This piece carries the input shaft of an indexing gearbox between the gear housing above and the motor adapter below. Take the lower joint face as z = 0 and the input axis as centre.

Two angular contact bearings stand back to back: 42 mm outside from z −1 to 11, and 35 mm outside from z 13 to 24. The housing joint is at z 20. There a slot 40 mm wide and 5.5 mm deep guides the block, and a 43 × 1.5 mm O-ring seals the joint. The slot lets the block shift 0.25 mm either way along y to set the gears' backlash: an M4 set screw in the housing pushes it toward +y at z 24, before the housing screws are tightened. Four M4 × 20 screws go up into the housing at (±25, 10) and (±25, −25), entering it by 7 mm. The adapter has a 46 mm bore and sends four M4 screws 8 mm up into this piece at (±25, ±17.5). The adapter is 60 mm square, and the housing's end is 60 mm wide.

The pinion, loaded at z 30.5, pushes sideways with 550 N, 1,100 at peak. Temperature 0 to 50 °C. Quantity: 1,200 a year.

Shaft alignment decides this part, so both bearing seats and the lower pilot are cut in one set-up. It is milled from 6061-T6 and anodised, with the fits masked.

The seats are 0.02 mm under the bearings' size. Aluminium grows more than steel, and a lighter fit would let go of the rings when warm. The block is heated to take them. A shoulder 2 mm thick with a 30 mm bore separates the outer rings and takes the preload from both sides.

A 39.96 mm spigot, 5 mm high, slides in the housing's slot and leaves 2.5 mm of wall round the upper bearing. The pilot below is 45.98 × 3.5 mm. The O-ring groove is 1.15 mm deep, which squeezes the 1.5 mm cord by 0.35. The housing screws are sunk 7 mm deep from below, so the adapter can lie flat over their heads.

CAD program (CadQuery, mm):

```python
"""Bearing block. Origin on the input axis, in the lower face."""

import math
import cadquery as cq

EDGE = 0.3  # broken outer edges
LEAD_IN = 0.5  # chamfer at seats and spigots
MOUTH = 0.2  # chamfer at the mouth of a hole
DRILL_POINT = 140
PITCH = {2: 0.4, 2.5: 0.45, 3: 0.5, 4: 0.7, 5: 0.8, 8: 1.25}
CLEARANCE = {2: 2.2, 3: 3.4, 4: 4.5, 5: 5.5}
SEAT_PRESS = 0.02
SLIP = 0.02  # play of pilots
BLOCK = 60
BLOCK_R = 2.5
BLOCK_H = 20
SPIGOT_D, SPIGOT_H = 40, 5
PILOT_D, PILOT_H = 46, 3.5
UPPER_BEARING, LOWER_BEARING = (15, 35, 11), (20, 42, 12)  # 7202 B and 7004 B
SHOULDER_D, SHOULDER_H, SHOULDER_T = 30, 11, 2
UPPER_BEARING_H = SHOULDER_H + SHOULDER_T
UPPER_SEAT_D, LOWER_SEAT_D = UPPER_BEARING[1] - SEAT_PRESS, LOWER_BEARING[1] - SEAT_PRESS  # the middle of N7; the block is warmed to take them
BLOCK_ORING, BLOCK_GROOVE_W, BLOCK_GROOVE_H = (43, 1.5), 2, 1.15
BLOCK_GROOVE_D = sum(BLOCK_ORING)
CASE_M = 4
CASE_CBORE_D = 7.5
BLOCK_CBORE_H = 7
BLOCK_SCREWS = [(25, 10), (-25, 10), (-25, -25), (25, -25)]
ADAPTER_SCREW_DEPTHS = (9.5, 11)
ADAPTER_SCREWS = [(25, 17.5), (-25, 17.5), (-25, -17.5), (25, -17.5)]


def turned(profile):
    """A solid of revolution about Z from (radius, height) corners."""
    return cq.Workplane("XZ").polyline(profile).close().revolve(360, (0, 0, 0), (0, 1, 0))


def drill_tip(d):
    return d / 2 / math.tan(math.radians(DRILL_POINT / 2))


def tap_drill(m):
    return round(m - PITCH[m] + 0.001, 1) if m > 2.5 else m - PITCH[m]


def tapped(m, depths, mouth=MOUTH):
    """The room of a blind thread above z = 0: countersink, thread, core hole and drill point."""
    (thread, drill), core = depths, tap_drill(m)
    return turned([(0, 0), (m / 2 + mouth, 0), (m / 2, mouth), (m / 2, thread), (core / 2, thread), (core / 2, drill), (0, drill + drill_tip(core))])


top, spigot, pilot = BLOCK_H + SPIGOT_H, SPIGOT_D / 2 - SLIP, (PILOT_D - SLIP) / 2
lower, upper, shoulder = LOWER_SEAT_D / 2, UPPER_SEAT_D / 2, SHOULDER_D / 2

block = (
    cq.Workplane("XY")
    .box(BLOCK, BLOCK, BLOCK_H, centered=(True, True, False))
    .edges("|Z").fillet(BLOCK_R)
    .faces("<Z or >Z").chamfer(EDGE)
)

# Pilot for the adapter, spigot for the housing
block = block.union(turned([
    (0, -PILOT_H), (pilot - LEAD_IN, -PILOT_H), (pilot, LEAD_IN - PILOT_H), (pilot, BLOCK_H / 2),
    (spigot, BLOCK_H / 2), (spigot, top - LEAD_IN), (spigot - LEAD_IN, top), (0, top),
]))

# Both bearing seats and the shoulder between them
block = block.cut(turned([
    (0, -PILOT_H), (lower + LEAD_IN, -PILOT_H), (lower, LEAD_IN - PILOT_H), (lower, SHOULDER_H), (shoulder, SHOULDER_H),
    (shoulder, UPPER_BEARING_H), (upper, UPPER_BEARING_H), (upper, top - LEAD_IN), (upper + LEAD_IN, top), (0, top),
]))

# O-ring groove
block = block.cut(
    cq.Workplane("XY", origin=(0, 0, BLOCK_H))
    .circle((BLOCK_GROOVE_D + BLOCK_GROOVE_W) / 2)
    .circle((BLOCK_GROOVE_D - BLOCK_GROOVE_W) / 2)
    .extrude(-BLOCK_GROOVE_H)
)

# Sunk cap screws, from below
screws = cq.Workplane("XY").pushPoints(BLOCK_SCREWS)
block = block.cut(screws.circle(CASE_CBORE_D / 2).extrude(BLOCK_CBORE_H))
screws = cq.Workplane("XY").pushPoints(BLOCK_SCREWS)
block = block.cut(screws.circle(CLEARANCE[CASE_M] / 2).extrude(BLOCK_H))

# Threads for the adapter, from below
thread = tapped(CASE_M, ADAPTER_SCREW_DEPTHS)
for x, y in ADAPTER_SCREWS:
    block = block.cut(thread.translate((x, y, 0)))

result = block
```
